A bimetal strip in a breaker bends down as it heats. Its movement has to reach a latch some 30 mm lower, which it must turn. Design the piece between them.

Heights are from the cold strip's underside, sideways sizes from the pole's middle plane, in mm.
- Strip: 6 wide, 1 thick, centred, live, up to about 100 °C. Its tip moves down 1.05 without tripping and 1.6 to trip. A calibration screw sets its cold height, and can raise it by 1.
- Latch: a hump of 1 radius, its crown 30.48 down, from 2.6 to 4.2 left. It lets go once the crown is pushed 0.5 lower.
- Guides: ribs 11.5 apart, from 9.3 to 24.4 down; walls 14.5 apart above them; 1.7 of room front to back.
- The hump's centre is 2.6 behind the back of that room. A magnet fills the space between, down to 26 down.
- Travel must be stopped at 4.5.
- 600,000 a year.

With only 1.6 mm of movement to work with, lost motion and growth matter most. PBT-GF30 V0 insulates, stands the strip's heat and hardly swells in damp air; polyamide would swell and bring the trip forward.

The rod is a flat moulding 1.45 thick. The strip's tip passes through a window 6.4 x 1.2, so the rod hangs on the strip and follows it with 0.2 of play. The stem is 11.2 wide and slides between the ribs. Ears 14 wide land on the ribs' tops after 4.5 of travel.

Below the magnet the stem narrows to a toe 3 wide, which covers the latch's width. The toe reaches 4 mm back to get over the hump and stands 0.15 above it as drawn, cold and with the strip on the window's lower edge. The latch lets go 0.5 further down, so the breaker would trip at 0.65, where it must still hold. The toe's underside must therefore be 0.6 higher; the trip then comes at about 1.25, and the calibration screw has only to trim it. Raising the strip by 0.6 instead would lift the ears too, and they would land only after 5.1. Everything draws front to back, so a plain two-plate mould will do.

The model, in build123d:

```python
"""Release rod. Hangs on the bimetal's tip; its toe stands just over the latch.
z runs up, with the cold strip's underside at BIMETAL_Z; x runs to the right from the pole's middle plane, and the front is -y."""

from build123d import *

DRAFT = 0.5
BIMETAL_T = 1
BIMETAL_W = 6
BIMETAL_Z = 22.4
ROD_Y = (-41, -39.55)
ROD_EAR = 17.6
ROD_TOE = (-4.6, -1.6, -7.95)  # left, right, underside
CUT = Mode.SUBTRACT


def box(y0, z0, y1, z1, r=0):
    return [(y0, z0, r), (y1, z0, r), (y1, z1, r), (y0, z1, r)]


def pad(points, start, end, draft=0, mode=Mode.ADD, plane=Plane.YZ):
    """Feature: an outline of corners (u, v) or (u, v, radius) on the plane, here x and z, extruded from start to end."""
    base = Plane(plane.offset(start).origin, z_dir=plane.z_dir * (end - start))
    with BuildSketch(plane.offset(start)) as sketch:
        Polygon(*[p[:2] for p in points], align=None)
        for u, v, r in (p for p in points if len(p) > 2 and p[2]):
            fillet(sketch.vertices().sort_by_distance((u, v, 0))[0], r)
    prism = extrude(sketch.sketch, abs(end - start), base.z_dir, mode=Mode.PRIVATE).solid()
    add(prism.draft(prism.faces().filter_by(base, reverse=True), base, draft) if draft else prism, mode=mode)


(left, right, toe), top = ROD_TOE, 24.7
with BuildPart() as rod:
    pad([(-7, top), (-7, ROD_EAR), (-5.6, ROD_EAR), (-5.6, 0), (left, -3), (left, toe), (right, toe), (right, -1), (5.6, 2), (5.6, ROD_EAR), (7, ROD_EAR), (7, top)], -ROD_Y[0], -ROD_Y[1], plane=Plane.XZ)
    pad(box(left, toe, right, -5), -ROD_Y[1], -ROD_Y[1] - 4, DRAFT, plane=Plane.XZ)
    pad(box(-BIMETAL_W / 2 - 0.2, BIMETAL_Z, BIMETAL_W / 2 + 0.2, BIMETAL_Z + BIMETAL_T + 0.2), 38, 43, mode=CUT, plane=Plane.XZ)

result = rod.part
```
